We have a flat UV filter glass, 272 x 262 x 5 mm and 930 g, that must lie flush in a thin stainless table over a lamp box. Your part holds it up from below.

Take the glass's centre as x = y = 0 and the table's top as z = 0. The table is 1.21 thick, with a 275 x 265 opening. A 2 mm rubber pad goes under the glass. The middle 260 x 250 must stay clear for light. Up to 2 kg lies on the glass.

Below the table, lamp holders reach up to z = -22, and a gasket runs round the table's rim: along the sides from x = ±177.9 outward, along the front from y = -134 and along the rear from y = 139.5. Salt buffer gets spilt on top, and it is wiped with water and ethanol. The annual need is 1,500.

Glass and load weigh 29 N, and the support must hold the pad at z = -7. I make it from 1.21 mm stainless 304, because spilt buffer could creep under the table. It is laser cut and bent, and powder coated only once it is welded to the table, as spot welds need bare metal.

The section is a shallow hat. The ledge lies 7 mm below the table's top, sides rise at 45 degrees, and 16 mm flanges lie flat against the table's underside for welding. They end at x = ±160.5, clear of the gasket. The underside is at z = -8.2, well above the lamp holders.

A 260 x 250 window leaves a 7.5 mm ledge all round. The bent sides carry the glass. The front and rear strips are flat and slender, so they only support the pad and the seal.

Bending just two sides avoids folded corners. In return, the gap between ledge and table is open at front and rear, and needs a temporary dam while sealant round the glass is poured. At the front the dam must be thin: the ledge ends at y = -132.5, only 1.5 mm from the gasket.

The model, in build123d:

```python
"""Glass frame. A hat section under the table: the glass lies on a pad on its ledge, level with the table.

Drawn with the glass's centre at x = 0, y = LENS_Y and the table's top at z = TABLE."""

from build123d import *

CUT = Mode.SUBTRACT
T = 1.21
LAP = 16
TABLE = 210
LENS_Y, WINDOW, GLASS_LAP, GLASS, PAD, JOINT = 135, (260, 250), 6, 5, 2, 1.5
REBATE, GLASS_SEAT = GLASS_LAP + JOINT, TABLE - GLASS - PAD


def hand(points, side):
    return [(side * p[0], *p[1:]) for p in points]


def box(x0, x1, y0, y1, r=0):
    return [(x0, y0, r), (x1, y0, r), (x1, y1, r), (x0, y1, r)]


def outline(points, grow=0):
    """A face through corners (x, y, radius); a point without a radius is the middle of an arc."""
    if sum(p[0] * q[1] - p[1] * q[0] for p, q in zip(points, points[1:] + points[:1])) < 0:
        points = points[:1] + points[:0:-1]
    ring = points + points[:1]
    wire = Wire([Edge.make_line(p[:2], q[:2]) if len(q) == 3 else Edge.make_three_point_arc(p[:2], q, ring[k + 2][:2])
                 for k, (p, q) in enumerate(zip(ring, ring[1:])) if len(p) == 3])
    face = Face(wire.offset_2d(grow, Kind.INTERSECTION) if grow else wire)
    for x, y, r in (p for p in points if len(p) == 3 and p[2]):
        face = face.fillet_2d(r + grow, [face.vertices().sort_by_distance((x, y, 0))[0]])
    return face


def slab(points, z0, z1, plane=Plane.XY, grow=0):
    return Solid.extrude(plane.offset(z0) * outline(points, grow), plane.z_dir * (z1 - z0))


def strip(path, z0, z1, plane, t=T):
    """Sheet bent along a path, with the metal on its left, from z0 to z1 across."""
    ways = [(Vector(q) - Vector(p)).normalized() for p, q in zip(path, path[1:])]
    near, far = [], []
    for p, a, b in zip(path, ways[:1] + ways, ways + ways[-1:]):
        turn, out = a.cross(b).Z, Vector(p) + Vector(0, 0, 1).cross(a + b) * t / (1 + a.dot(b))
        near.append((*p, 0 if a is b else 2 * t if turn > 0 else t))
        far.append((out.X, out.Y, 0 if a is b else t if turn > 0 else 2 * t))
    return slab(near + far[::-1], z0, z1, plane)


def sheet(parts, *cuts):
    """One blank: its panels and flanges, less the openings and holes."""
    with BuildPart() as part:
        add(parts)
        for cut in cuts:
            add(cut, mode=CUT)
    return part.part


def window(grow=0, r=3):
    return box(-WINDOW[0] / 2 - grow, WINDOW[0] / 2 + grow, LENS_Y - WINDOW[1] / 2 - grow, LENS_Y + WINDOW[1] / 2 + grow, r)


x, y, top, low = WINDOW[0] / 2 + REBATE + T, WINDOW[1] / 2 + REBATE, TABLE - 2 * T, GLASS_SEAT - T
half = [(x, low), (x + top - low, top), (x + top - low + LAP, top)]

result = sheet(strip(hand(half, -1)[::-1] + half, -LENS_Y - y, y - LENS_Y, Plane.XZ), slab(window(), low, GLASS_SEAT))
```
